This is the lowest buoyancy block in each arm root of a diving drone's flooded frame. It should displace as much water as it can, for good, at 3 m depth.

Heights are from the frame's seam; x runs along the arm from the hull axis. The block stands on a rim around the Ø112 hull tube, 20 mm below the seam and out to radius 59. The next block is bonded on top at 8 mm below. At the lowest level the shell's wall is 31 mm off the arm's centreline at x 63, 14 mm at x 78, and 66 mm from the axis midway between arms.

A lamp window's shelf must stay clear: radius 8.8 at x 71, tapering to 4.3 at x 101. So must Ø9.4 screw bosses at x 63, 35 mm to each side. Water has to drain past the block between neighbouring arms. We need twenty a year.

The room is 12 mm high with vertical obstacles, so a flat block cut from 12 mm sheet fills it well. Rigid closed-cell foam of 150 kg/m³ keeps its volume under 29 kPa, and a router with a 6 mm cutter cuts the outline without special tooling: its tightest inner radius is 5.3 mm. It must not be cut by laser, since the usual foams of this weight are PVC or polyurethane, and give off hydrogen chloride or hydrogen cyanide when they burn.

The lamp's window takes the middle out of the block. With 0.6 mm of play around its shelf, what remains is a horseshoe. A web of about 5 mm joins the two sides next to the tube, and the tongues run out to 78 mm on either side of the window.

The inner arc has a radius of 56.6 mm: 0.6 mm clear of the tube, yet resting on 2.4 mm of the rim. The outer edge stays about a millimetre inside the shell, with bites for the screw bosses. Each side stops 1.5 mm short of the line between two arms. Neighbouring blocks thus leave a 3 mm gap for the water.

The part in CadQuery (millimetres):

```python
"""Keel float. Its underside lies on z = 0, which is 20 mm below the frame's seam."""

import math
import cadquery as cq

ARM_REACH = 225
BODY_SCREWS = [(63, 35), (63, -35)]
WELL_BOSS_D = 9.4
LENS_ENDS = ((71, 7), (101, 2.5))  # place and radius of each end
LENS_FLANGE = 1.5
FLOAT_LAYERS = {  # rigid closed-cell foam of 150 kg/m3 in the frame: underside from the seam, thickness, and the edge along an arm (place, half width), from the waist on
    "keel": (-20, 12, [(46.2, 46.2), (63, 30), (78, 13)])}
FLOAT_PLAY = 0.6
FLOAT_DRAIN = 3
TUBE_D = 112


def polar(radius, angle):
    return radius * math.cos(math.radians(angle)), radius * math.sin(math.radians(angle))


def lens_outline(grow):
    (x0, r0), (x1, r1) = LENS_ENDS
    lean = math.degrees(math.acos((r0 - r1) / (x1 - x0)))
    (ax, ay), (bx, by) = (polar(r + grow, lean) for x, r in LENS_ENDS)
    ax, bx = ax + x0, bx + x1
    return (
        cq.Workplane("XY")
        .moveTo(ax, ay)
        .lineTo(bx, by)
        .threePointArc((x1 + r1 + grow, 0), (bx, -by))
        .lineTo(ax, -ay)
        .threePointArc((x0 - r0 - grow, 0), (ax, ay))
        .close()
    )


def float_block(layer, boss_d):
    """One arm's share of a layer of closed-cell foam, clear of the tube and the screw bosses."""
    _, thickness, (start, middle, end) = FLOAT_LAYERS[layer]
    return (
        cq.Workplane("XY")
        .lineTo(*start)
        .threePointArc(middle, end)
        .lineTo(end[0], -end[1])
        .threePointArc((middle[0], -middle[1]), (start[0], -start[1]))
        .close()
        .extrude(thickness)
        .cut(cq.Workplane("XY").circle(TUBE_D / 2 + FLOAT_PLAY).extrude(thickness))
        .cut(cq.Workplane("XY").pushPoints(BODY_SCREWS).circle(boss_d / 2 + FLOAT_PLAY).extrude(thickness))
    )


layer = "keel"
thickness = FLOAT_LAYERS[layer][1]
window = lens_outline(LENS_FLANGE + 0.3 + FLOAT_PLAY).extrude(thickness)
drain = cq.Workplane("XY").rect(2 * ARM_REACH, FLOAT_DRAIN).extrude(thickness)

block = float_block(layer, WELL_BOSS_D).cut(window)
for angle in (45, -45):
    block = block.cut(drain.rotate((0, 0, 0), (0, 0, 1), angle))

result = block
```
